- This piece latches the top corner of a garden cart's long side to the end wall next to it.
- It is fixed to the inner face of the side's end post. Datum: that face, the post's end and its top.
- The end wall carries a 6 mm rod lever. Its shank runs square to the datum face, with its axis 20 mm beyond the post's end and 12 mm below the top.
- The lever's arm points up while the side swings in from outside, and must pass. It is then turned down, and must hold the side.
- Room: 3.5 mm between the datum face and the lever's collar. Mesh begins 10 mm back from the post's end.
- Load: 75 N outward, or 75 N along the cart.
- Handled outdoors, at times with bare hands. 120,000 a year.

The arm has to pass when it points up and be caught when it points down, so the keeper is a flat plate with a notch open at the top. The notch is 8 mm wide round the 6 mm rod and flares to 16 mm at its mouth, to find the arm as the side swings in. Its floor lies 4.5 mm below the rod's axis, with 7.5 mm of steel beneath it to stop the lowered arm.

Plate of 3 mm leaves 0.5 mm to the collar. A 9 mm lap on the post stays clear of the mesh and takes the weld.

The outward push bends the plate at the post's end: 75 N x 20 mm / 36 mm³ = 42 MPa, so S235 is enough.

One stroke blanks the outline and notch together. The lower outer corner has a 12 mm radius for the sake of hands and legs. The plate is tumbled, welded on and powder coated.

CAD program (CadQuery, mm):

```python
"""Keeper. x = 0 is the post's end; y = 0 is the height of the lever's axis, 12 mm below the post's top."""

import cadquery as cq

EAR_R = 12
LATCH_OUT = 20
LATCH_T = 3
NOTCH, NOTCH_FLOOR, MOUTH, KEEPER_LAP = 8, -4.5, 16, 9  # the keeper's flared notch, and its lap on the post's inner face
KEEPER = [(-KEEPER_LAP, -EAR_R, 1.5), (LATCH_OUT + EAR_R, -EAR_R, EAR_R), (LATCH_OUT + EAR_R, EAR_R, 2),  # corners: x, y, radius
          (LATCH_OUT + MOUTH / 2, EAR_R, 2), (LATCH_OUT + NOTCH / 2, 1, 3), (LATCH_OUT + NOTCH / 2, NOTCH_FLOOR, 3.5),
          (LATCH_OUT - NOTCH / 2, NOTCH_FLOOR, 3.5), (LATCH_OUT - NOTCH / 2, 1, 3), (LATCH_OUT - MOUTH / 2, EAR_R, 2), (-KEEPER_LAP, EAR_R, 1.5)]

keeper = cq.Workplane("XY").polyline([(x, y) for x, y, _ in KEEPER]).close().extrude(LATCH_T)
for x, y, radius in KEEPER:
    keeper = keeper.edges(cq.selectors.NearestToPointSelector((x, y, LATCH_T / 2))).fillet(radius)

result = keeper
```
